Inside each small roller of a mecanum wheel, a hard core turns on a fixed steel pin 2 mm across and carries a soft TPE tread. Taking the roller's middle as datum, the tread is 24 mm long, 11.8 mm across in the middle and 9.1 mm at its ends, and must stay at least 1.5 mm thick; two ABS faces of the wheel stand at ±12.5 mm and take the end thrust. The core sees up to 25.5 N across the pin at rest, 4.7 N when driving at up to about 2,200 rpm, and 3.7 N of thrust, runs without grease in dusty rooms, and is made 144,000 times a year.

Running dry on steel, and bonding to a TPE tread, both point to PP, injection moulded in a multi-cavity tool.

The bore is 2.2 mm at the middle, 0.2 mm over the pin. Two mould pins meet there, and each needs draft, so the bore widens by 0.6° a side toward both ends, where 0.3 mm lead-ins help the pin to enter.

The outside is a barrel, 7.6 mm in the middle and 6.0 mm at the ends. It follows the tread's own curve and leaves the tread 2.1 to 1.5 mm thick. At the ends about 1.5 mm of wall remains round the lead-in.

The length is 24.6 mm: 0.4 mm of end play between the wheel's faces, and 0.3 mm beyond the tread at each end. The thrust is therefore taken by hard plastic, which slides, and not by the soft tread, which would drag.

The part in FreeCAD (millimetres):

```python
"""Roller core."""

from math import radians, tan

import FreeCAD as App
import Part
from FreeCAD import Vector

LEAST_DRAFT = 0.6  # degrees: in bores and seats
CORE_D, CORE_END_D, CORE_L, CORE_BORE = 7.6, 6, 24.6, 2.2  # hard core, whose ends are the thrust faces
LEAD_IN = 0.3


def lean(height, angle):
    """How far a drafted wall of that height stands back."""
    return height * tan(radians(angle))


def turned(*points):
    """A closed outline (r, z), ready to be revolved about z."""
    corners = [Vector(r, 0, z) for r, z in points]
    return Part.Face(Part.makePolygon(corners + corners[:1]))


def barrel(middle_d, end_d, length):
    """Half section of a barrel about z."""
    bottom, top = Vector(end_d / 2, 0, -length / 2), Vector(end_d / 2, 0, length / 2)
    side = Part.Arc(bottom, Vector(middle_d / 2, 0, 0), top).toShape()
    rest = Part.makePolygon([top, Vector(0, 0, length / 2), Vector(0, 0, -length / 2), bottom])
    return Part.Face(Part.Wire([side] + rest.Edges))


core = barrel(CORE_D, CORE_END_D, CORE_L).revolve(Vector(0, 0, 0), Vector(0, 0, 1), 360)
mouth, end = CORE_BORE / 2 + lean(CORE_L / 2, LEAST_DRAFT), CORE_L / 2
bore = turned(
    (0, -end),
    (mouth + LEAD_IN, -end),
    (mouth, LEAD_IN - end),
    (CORE_BORE / 2, 0),
    (mouth, end - LEAD_IN),
    (mouth + LEAD_IN, end),
    (0, end),
).revolve(Vector(0, 0, 0), Vector(0, 0, 1), 360)

result = core.cut(bore)
Part.show(result)
```
